This arm carries a clockwise rotor and a landing foot of a folding quadcopter. Datum: hinge axis; z 0 is 0.1 mm above the hull's face; x runs out along the arm. Millimetres.
- Hinge: hull post 6 diameter, up to z 2.6; shell face z 7.0 with a 7.2 bore above; slot for a root 9 wide. Wave washer 6.4 × 8.4, 0.7 high in use, 10 N.
- Detent: nose radius 0.6, up to 17.5 N on a 5.5 radius. It clicks at 210° and 96° from the arm, anticlockwise from above.
- Motor: axis x 82, foot z 7.3, three M1.6 on a 9 circle; 18.4 bell from z 9.7 up.
- Three 0.7 leads with a 4.6 wide plug leave upward through the hinge.
- Bottom cover: 2.7 wide at the root, then 6.4, with a 16.9 disc under the motor; 1.4 screws at x 31 and 64.
- Blades pass above z 14.5. Ground: z −33.3.
- Load: 10 N up or down at the motor.
- Show the rotor's hand. 100,000 yearly.

Bending at the root sets the section. The root can be only 9 mm wide and 6.9 mm high, and the leads must run through it. I cut their channel just 3 mm wide there. With the press acting about 75 mm out, the stress is 10 × 75 / 52 mm³ = 14 MPa, moderate for ABS. Beyond the root the beam deepens to 13 mm and the channel widens to 6.7 mm. It opens downward, so a plain core forms it.

The ring is 11 mm across. It has a stepped seat for washer and post and a 5 mm bore that passes the plug. Two V-notches, 0.7 mm deep so that the round nose can sink in by 0.6 mm, lie 1° beyond the click positions, so the spring presses the arm against its stops.

The motor sits in a cup of 17 mm bore with a 1.2 mm floor, and the rim stays 0.6 mm under the bell. A leg, cored from its inner side, reaches the ground. Two raised bars on top mark a clockwise rotor.

The model, in FreeCAD:

```python
"""Front left arm."""

import math

import FreeCAD as App
import Part
from FreeCAD import Vector

WALL = 1.2
THIN = 1.0  # the leg's sides, the roof over the channel at the cup, and the bottom cover
DRAFT = 1.0
FINE_DRAFT = 0.6  # ribs, bores and bosses
PLAY = 0.1
SCREW_PILOT, SCREW_BOSS = 1.1, 3.0  # thread-forming
FRONT_SEAM_Z = 33.2
ARM_HALF, NECK_H, ARM_SPLIT = 4.5, 6.9, 5.4
CHANNEL_HALF, NECK_CHANNEL_HALF, CHANNEL_LAG = 3.35, 1.5, 0.6  # narrow in the neck, which bears the knocks
RING_R, JOURNAL_D, JOURNAL_H, WIRE_BORE, POST_D, POST_H = 5.5, 7, 2, 5, 6, 2.6  # a motor's plug passes the bore
NOTCH_DEPTH, NOTCH_FLANK, NOTCH_LEAD = 0.6, 50, 1  # V-notches in the ring, set 1 degree past the stops so that the arm is pressed against them
WASHER_OD = 8.4
WASHER_SEAT = 0.5
CUP_R, CUP_IN, CUP_H, MOTOR_SINK = 9.7, 8.5, 9.9, 1.8  # the bell runs 0.6 above the cup's rim
HEADING, FOLD, LENGTH, CUP_TOP = -30, 114, 82, 9.1
BEAM = [(17.6, 0, 6.4, NECK_H, 0.5), (21.6, -2.6, 7.3, 10.6, 2.1), (70, -0.8, 9.2, 12.5, 2.1)]  # x, bottom, side top, top, bevel
COVER_SCREW_X, COVER_SCREW_BACK, COVER_SEAT = 31, 18, 1.3  # from the hinge and from the motor
LEG_ANGLE = -30
LEG = [(8.3, 7.5, 10.4, -3.9, 3.9, 0.6), (ARM_SPLIT, 7.5, 15, -4.8, 4.6, 1.6), (-FRONT_SEAM_Z - PLAY, 14, 17.4, -4.2, 1.5, 0.3)]
MARK, MARK_PITCH, MARK_BACK = (0.8, 2.6, 0.2), 1.6, 17.5  # raised bars on the arms, which tell the hand of their blades
DETENT_NOSE_R = 0.6
MOTOR_SCREWS = [(4.5, 0), (-2.25, 3.9), (-2.25, -3.9)]  # M1.6 on a circle of 9

ORIGIN, X_AXIS, Z_AXIS = Vector(0, 0, 0), Vector(1, 0, 0), Vector(0, 0, 1)


def lean(height, draft=DRAFT):
    return height * math.tan(math.radians(draft))


def polygon(points):
    """A closed wire through points (x, y, z)."""
    return Part.makePolygon([Vector(*p) for p in points + points[:1]])


def inset(points, by):
    """An anticlockwise polygon with every side moved inward."""
    moved = []
    for a, b, c in zip(points[-1:] + points[:-1], points, points[1:] + points[:1]):
        n, m = (Vector(p[1] - q[1], q[0] - p[0], 0).normalize() for p, q in ((a, b), (b, c)))
        step = (n + m) * (by / (1 + n.dot(m)))
        moved.append((b[0] + step.x, b[1] + step.y))
    return moved


def symmetric(half):
    """Half of a cross-section, from the bottom up, completed by its mirror image."""
    return half + [(-x, y) for x, y in half[::-1]]


def rib(x0, x1, y0, y1, z0, z1):
    """A rib that hangs from z0 down to z1 and narrows on the way."""
    by = lean(z0 - z1, FINE_DRAFT)
    wedge = Part.makeWedge(x0, -z0, y0, y0 + by, x0 + by, x1, -z1, y1, y1 - by, x1 - by)
    return wedge.rotated(ORIGIN, X_AXIS, -90)


def turned(profile, at=(0, 0, 0), seam=0):
    """Points (radius, height) revolved about a vertical axis, with the seam at the given angle."""
    solid = Part.Face(polygon([(r, 0, h) for r, h in profile])).revolve(ORIGIN, Z_AXIS, 360)
    solid.Placement = App.Placement(Vector(*at), App.Rotation(Z_AXIS, seam))
    return solid


def boss(x, y, root, tip, d):
    """A round boss, d across at its tip and wider by the draft at its root."""
    high = abs(tip - root)
    return Part.makeCone(d / 2 + lean(high, FINE_DRAFT), d / 2, high, Vector(x, y, root), Vector(0, 0, tip - root))


def pilot(at, depth, lead_in=0.25):
    """The cored hole in which a screw forms its thread."""
    wide = SCREW_PILOT / 2 + lean(depth / 2, FINE_DRAFT)
    narrow = SCREW_PILOT / 2 - lean(depth / 2, FINE_DRAFT)
    return turned([(0, 0), (wide + lead_in, 0), (wide, lead_in), (narrow, depth), (0, depth)], at)


def stack(levels):
    """A ruled loft through outlines in plan, each at its height."""
    return Part.makeLoft([polygon([(x, y, z) for x, y in outline]) for outline, z in levels], True, True)


def beam_rows():
    return [(0, *BEAM[0][1:]), *BEAM, (LENGTH - 6, *BEAM[-1][1:])]


def underside(x):
    rows = beam_rows()
    a, b = next((a, b) for a, b in zip(rows, rows[1:]) if x <= b[0])
    return a[1] + (b[1] - a[1]) * (x - a[0]) / (b[0] - a[0])


def beam():
    sections = []
    for x, bottom, side_top, top, bevel in beam_rows():
        half = [(ARM_HALF - lean(ARM_SPLIT - bottom, FINE_DRAFT), bottom), (ARM_HALF, ARM_SPLIT), (ARM_HALF - lean(side_top - ARM_SPLIT), side_top), (ARM_HALF - bevel, top)]
        sections.append(polygon([(x, y, z) for y, z in symmetric(half)]))
    return Part.makeLoft(sections, True, True)


def channel():
    """The way of the motor leads along an arm, open underneath. It reaches into the cup's floor, so that the plug passes."""
    low = CUP_TOP - THIN
    neck, *rows = [(x + CHANNEL_LAG, side_top - 0.4 - (2.1 - bevel) * 0.35, top - 1.1, bevel * 0.65) for x, _, side_top, top, bevel in BEAM]
    rows = [(WIRE_BORE / 2 - 1, *neck[1:]), neck, *rows[:-1], (LENGTH - 15, *rows[-1][1:]), (LENGTH - 10.5, low - 0.3, low, 0.3), (LENGTH - 6, low - 0.3, low, 0.3)]
    sections = []
    for x, side_top, top, bevel in rows:
        mouth = NECK_CHANNEL_HALF if x <= neck[0] else CHANNEL_HALF
        wide = mouth - lean(side_top + 4, FINE_DRAFT)
        half = [(mouth + lean(2, FINE_DRAFT), -6), (wide, side_top), (wide - bevel, top)]
        sections.append(polygon([(x, y, z) for y, z in symmetric(half)]))
    return Part.makeLoft(sections, True, True)


def motor_pocket():
    """The motor's room in the cup, and the scallop that clears the bell."""
    top = CUP_TOP
    seat = top - MOTOR_SINK
    return turned([(0, seat), (CUP_IN, seat), (CUP_IN + 0.05, top), (CUP_R + 0.2, top), (CUP_R + 4, top + 4), (0, top + 4)], (LENGTH, 0, 0))


def ring_hollows():
    """Seats for the wave washer and the hull's post, and the bore for the leads."""
    seat = POST_D / 2 + PLAY
    top = NECK_H + JOURNAL_H
    return turned([(0, 0), (WASHER_OD / 2 + 0.15, 0), (WASHER_OD / 2 + 0.1, WASHER_SEAT), (seat + 0.3, WASHER_SEAT), (seat + lean(POST_H / 2), WASHER_SEAT + 0.3), (seat - lean(POST_H / 2), POST_H + 0.2), (WIRE_BORE / 2, POST_H + 0.2), (WIRE_BORE / 2 - lean(6, FINE_DRAFT), top), (0, top)])


def cover_screws():
    return [(x, underside(x) + COVER_SEAT) for x in (COVER_SCREW_X, LENGTH - COVER_SCREW_BACK)]


def notch():
    """A detent notch at +x. It runs out through the ring's top, where it widens as a lead-in."""
    slope = math.tan(math.radians(NOTCH_FLANK))
    apex = RING_R - NOTCH_DEPTH + DETENT_NOSE_R * (1 - math.hypot(1, slope))
    flank = [(r, (r - apex) / slope) for r in (RING_R - NOTCH_DEPTH - PLAY, RING_R + 0.3)]
    outline = [(r, -w) for r, w in flank] + flank[::-1]
    return stack([(inset(outline, -lean(ARM_SPLIT, FINE_DRAFT)), 0), (outline, ARM_SPLIT), (inset(outline, -0.15), NECK_H)])


def hand_marks(x, z):
    """Two bars for a clockwise rotor, alike on arm and blades."""
    width, length, high = MARK
    return [Part.makeBox(width, length, high + 0.4, Vector(x + u - width / 2, -length / 2, z - 0.4)) for u in (-MARK_PITCH / 2, MARK_PITCH / 2)]


def leg_place():
    return App.Placement(Vector(LENGTH, 0, 0), App.Rotation(Z_AXIS, LEG_ANGLE))


def leg():
    outline = lambda u0, u1, v0, v1, bevel: [(u0, v0), (u1 - bevel, v0), (u1, v0 + bevel), (u1, v1 - bevel), (u1 - bevel, v1), (u0, v1)]
    return stack([(outline(*row[1:]), row[0]) for row in LEG]).transformed(leg_place().toMatrix())


def leg_groove():
    """Cores out the leg from its inner side."""
    (top, _, out_top, *_), (tip, _, out_tip, v0, v1, _) = LEG[1:]
    outline = lambda u, less: [(7, v0 + THIN + less), (u, v0 + THIN + less), (u, v1 - THIN - less), (7, v1 - THIN - less)]
    groove = stack([(outline(out_top - 1.4, lean(top - tip, FINE_DRAFT)), top - 1.4), (outline(out_tip - 1.3, 0), tip)])
    return groove.transformed(leg_place().toMatrix())


top, bottom, floor = CUP_TOP, CUP_TOP - CUP_H, CUP_TOP - MOTOR_SINK - WALL
journal = JOURNAL_D / 2

body = beam()
body = body.fuse(turned([(0, 0), (RING_R - lean(ARM_SPLIT, FINE_DRAFT), 0), (RING_R, ARM_SPLIT), (RING_R - 0.03, NECK_H), (journal, NECK_H), (journal, NECK_H + JOURNAL_H - 0.3), (journal - 0.3, NECK_H + JOURNAL_H), (0, NECK_H + JOURNAL_H)]))
body = body.fuse(turned([(0, bottom), (CUP_R - lean(ARM_SPLIT - bottom, FINE_DRAFT), bottom), (CUP_R, ARM_SPLIT), (CUP_R - lean(top - ARM_SPLIT), top), (0, top)], (LENGTH, 0, 0), seam=180))
body = body.fuse(leg())
body = body.cut(leg_groove())

# the motor's room above the cup's floor, and the room for the leads below it
body = body.cut(motor_pocket())
depth = floor - bottom + 6
body = body.cut(Part.makeCone(CUP_IN, CUP_IN + lean(depth), depth, Vector(LENGTH, 0, floor), Vector(0, 0, -1)))
body = body.cut(channel())
body = body.cut(ring_hollows())
for turn in (-NOTCH_LEAD, FOLD + NOTCH_LEAD):
    body = body.cut(notch().rotated(ORIGIN, Z_AXIS, 180 - HEADING - turn))

(x0, _, _, z0, _), (x1, _, _, z1, _) = BEAM[-2:]
mark_x = LENGTH - MARK_BACK
for mark in hand_marks(mark_x, z0 + (z1 - z0) * (mark_x - x0) / (x1 - x0)):
    body = body.fuse(mark)

for x, seat in cover_screws():
    body = body.fuse(boss(x, 0, BEAM[1][3] - 0.5 if x < LENGTH / 2 else BEAM[-1][3] - 0.7, seat + THIN, SCREW_BOSS))
    body = body.cut(pilot((x, 0, seat + THIN), 3.8))

disc = bottom + THIN
for angle in (60, -60):  # ribs on which the cover's disc bears
    bearer = rib(CUP_IN - 1.5, CUP_IN + 0.6, -0.55, 0.55, floor + 0.3, disc)
    body = body.fuse(bearer.rotated(ORIGIN, Z_AXIS, angle).translated(Vector(LENGTH, 0, 0)))

body = body.cut(Part.makeCylinder(2.2, WALL, Vector(LENGTH, 0, floor)))
for x, y in MOTOR_SCREWS:
    body = body.cut(Part.makeCylinder(0.9, WALL, Vector(LENGTH + x, y, floor)))

result = body.removeSplitter()
Part.show(result)
```
